Behind the right door of a floor-standing tissue processor, the battery switch is reached through a 96 x 41 mm opening in the 2 mm steel fascia; this part holds the switch there and closes the opening against solvent vapour, which passes behind the fascia on its way to the filters. The switch is a round snap-in rocker with a 20 mm body, a 28 mm flange, a face 7 mm high and catches 1.55 mm behind the flange; its axis is 16 mm from the opening's left edge and 21 mm above its lower edge, and a tube of 28 mm outside and 25 mm inside diameter, ending 22 mm behind the fascia's front, leads its wires away. Fingers that pull the door pass just below the opening and must not press the switch, a 6.3 mm nut sits 5 mm above and 5 mm left of the opening's upper left corner, and we need 400 a year.

The switch must be easy to reach, hard to knock and shut off from the vapour. A five-sided tray does all three. It is laser-cut and folded from 1.5 mm DC01, which welds to the steel fascia and takes the same paint.

Inside it measures 97 x 42 mm, half a millimetre more than the opening on every side, so its walls meet the back of the fascia out of sight. The floor lies 20.5 mm behind the fascia's front. The switch's 7 mm face therefore stays 13.5 mm below the surface, away from fingers at the door. The floor's back is then at 22 mm, where the wire tube butts against it.

The switch snaps into a 20.2 mm hole. Its catches, set at 1.55 mm, leave only 0.05 mm over the bare 1.5 mm sheet; paint of about 0.06 mm on each face would make it 1.62 mm, too thick for them to spring out. The sheet must therefore measure no more than 1.55 mm at the hole and be masked there before painting, 30 mm across in front, so that the 28 mm flange cannot sit on the paint's edge, and 24 mm across behind, inside the tube. The bare rim that shows round the flange is touched in once the switch is fitted. The four corners are notched so that the walls fold up without touching; welding has to close these gaps, or vapour would leak through them.

The model, in build123d:

```python
"""Isolator pocket, in the machine's coordinates: x runs back from the doors, y to the left and z up.
The fascia's front is at x = -275, the opening's left edge at y = -181 and its lower edge at z = 738."""

from build123d import *

CUT = Mode.SUBTRACT
AFT = (1, 0, 0)
LEFT = (0, 1, 0)
UP = (0, 0, 1)
THICK, THIN = 2, 1.5
FRONT = -275
ISOLATOR = (-197, 759)


def outline(points):
    """A closed sketch. (u, v, r) rounds that corner; (u, v, um, vm) is reached by an arc through (um, vm)."""
    with BuildSketch() as sketch:
        with BuildLine():
            for p, q in zip(points[-1:] + points, points):
                ThreePointArc(p[:2], q[2:], q[:2]) if len(q) == 4 else Line(p[:2], q[:2])
        make_face()
        for u, v, r in (p for p in points if len(p) == 3):
            fillet(sketch.vertices().sort_by_distance((u, v, 0))[0], r)
    return sketch.sketch


def prism(axis, a, b, sketch, mode=Mode.ADD, on=Location(), taper=0):
    """Extrudes a sketch or outline from a to b. Its (u, v) are (y, z) along X, (x, z) along Y and (x, y) along Z."""
    plane, way = {"X": (Plane.YZ, AFT), "Y": (Plane.XZ, LEFT), "Z": (Plane.XY, UP)}[axis]
    start, end = on * Pos(Vector(way) * a), on * Pos(Vector(way) * b)
    sketch = outline(sketch) if isinstance(sketch, list) else sketch
    extrude(start * plane.location * sketch, abs(b - a), dir=(end.position - start.position).normalized(), taper=taper, mode=mode)


def rounds(axis, a, b, d, centres=((0, 0),), mode=Mode.ADD, on=Location()):
    with BuildSketch() as sketch:
        with Locations(*centres):
            Circle(d / 2)
    prism(axis, a, b, sketch.sketch, mode, on)


def holes(axis, a, b, d, centres=((0, 0),), on=Location()):
    rounds(axis, a, b, d, centres, CUT, on)


def inset(points, t):
    """The open line that runs t to the left of the given one."""
    ways = [(Vector(q[:2]) - Vector(p[:2])).normalized() for p, q in zip(points, points[1:])]
    moved = []
    for p, a, b in zip(points, ways[:1] + ways, ways + ways[-1:]):
        step = (a + b) * (t / (1 + a.dot(b)))
        moved.append((p[0] - step.Y, p[1] + step.X, *[r - t if a.cross(b).Z > 0 else r + t for r in p[2:]]))
    return moved


def fold(axis, a, b, t, points):
    """Sheet folded along the points, its metal on their left, with inside radius t."""
    bends = [(*q, 2 * t if (Vector(q) - Vector(p)).cross(Vector(r) - Vector(q)).Z > 0 else t) for p, q, r in zip(points, points[1:], points[2:])]
    face = [points[0], *bends, points[-1]]
    prism(axis, a, b, face + inset(face, t)[::-1])


with BuildPart() as part:
    x0, x1, y0, y1, z0, z1 = FRONT + THICK, FRONT + 22, -279, -179, 736, 781
    fold("Z", z0 + 3, z1 - 3, THIN, [(x0, y0), (x1, y0), (x1, y1), (x0, y1)])
    fold("Y", y0 + 3, y1 - 3, THIN, [(x0, z0), (x1, z0), (x1, z1), (x0, z1)])
    holes("X", x0, x1, 20.2, [ISOLATOR])

result = part.part
```
